The round end of a robot's shoulder joint opens for service, and the opening, 132 across but reaching 73 from the axis within 28 degrees of 0, needs a light cover that completes the dome and keeps carton dust off live 48 V electronics. From the housing's end face outward, a 1 mm gasket is squeezed to 0.8, four M3 threads lie on a 145 circle at 45 degrees, and the dome, 159.5 across at the face, curves at 75 radius about a ring 31 from the axis. Inside, a bracket stands 7.1 proud of the face out to radius 64, cable ties stand 12.1 proud within radius 45, and a bus cable arches up to 13.6 proud within radius 42; make 300 a year.

The cover carries no load, but sits over live boards, so I injection mould it in flame-retardant ABS V0. The dome narrows all the way to a flat top, so the part leaves a simple two-part tool without slides.

It is 18 mm high and about 156 across at its foot, following the housing's curve. A 2.5 mm wall leaves 15.5 mm inside at the middle, or 16.3 from the housing with the gasket, against the bus cable's 13.6. The tight spot is the bracket's corner at radius 64. There the inside is 7.5 mm high, or 8.3 from the housing with the gasket, against 7.1 needed.

The four M3 heads sink into wells with 1 degree of draft, over a 2 mm floor. The dome falls away on their outer side, where each head's edge stands about 1 mm proud. They are far enough out to press the gasket close to the rim. Each well has a 2 mm wall round it inside, and its corners with the dome are rounded to 0.8 mm.

CAD program (CadQuery, mm):

```python
"""Arm root cap. z = 0 is its foot, on the squeezed gasket, 0.8 outside the housing's end face; +z points outward."""

import math
import cadquery as cq

CLEAR, COUNTERBORE = 3.4, 6.5
R, DOME, CAP, OPENING = 106, 75, 18, 66
CAP_LAND = 1.5
WALL = 2.5


def turned(*corners):
    """A round piece from the corners of its half section: (diameter, z)."""
    outline = [(d / 2, z) for d, z in corners]
    return cq.Workplane("XZ").polyline(outline).close().revolve(360, (0, 0), (0, 1))


def screw_wells(floor, high, grow=0.0):
    """Drafted counterbores; with grow, the bosses round them."""
    d = COUNTERBORE + 2 * grow
    draft = 2 * high * math.tan(math.radians(1))
    if grow:
        well = turned((0, 0), (d, 0), (d + draft, high), (0, high))
    else:
        well = turned((0, 0), (CLEAR, 0), (CLEAR, floor), (d, floor), (d + draft, high), (0, high))
    at = (OPENING + 6.5) * math.sqrt(0.5)
    return [well.translate((x, y, 0)) for x, y in [(at, at), (-at, at), (-at, -at), (at, -at)]]


def cap_body(less):
    """The tip of the housing's dome"""
    flat, top = R - DOME, CAP - less
    radius, z_centre = DOME - less, CAP - DOME
    low = math.asin((CAP_LAND - z_centre) / radius)
    rim = flat + radius * math.cos(low)
    middle = (low + math.pi / 2) / 2
    return (
        cq.Workplane("XZ")
        .moveTo(0, 0)
        .lineTo(rim + 0.1, 0)
        .lineTo(rim, CAP_LAND)
        .threePointArc(
            (flat + radius * math.cos(middle), z_centre + radius * math.sin(middle)),
            (flat, top),
        )
        .lineTo(0, top)
        .close()
        .revolve(360, (0, 0), (0, 1))
    )


outer = cap_body(0)
for well in screw_wells(2, CAP):
    outer = outer.cut(well)

room = cap_body(WALL)
for boss in screw_wells(2, CAP, 2):
    room = room.cut(boss)

# Rounds the corners in which the screw bosses and the land meet the cover's wall; all of them lie below z = 5.5.
room = (
    room.edges()
    .filter(lambda e: e.geomType() != "LINE" and 0.01 < e.Center().z < 5.5)
    .fillet(0.8)
)

result = outer.cut(room)
```
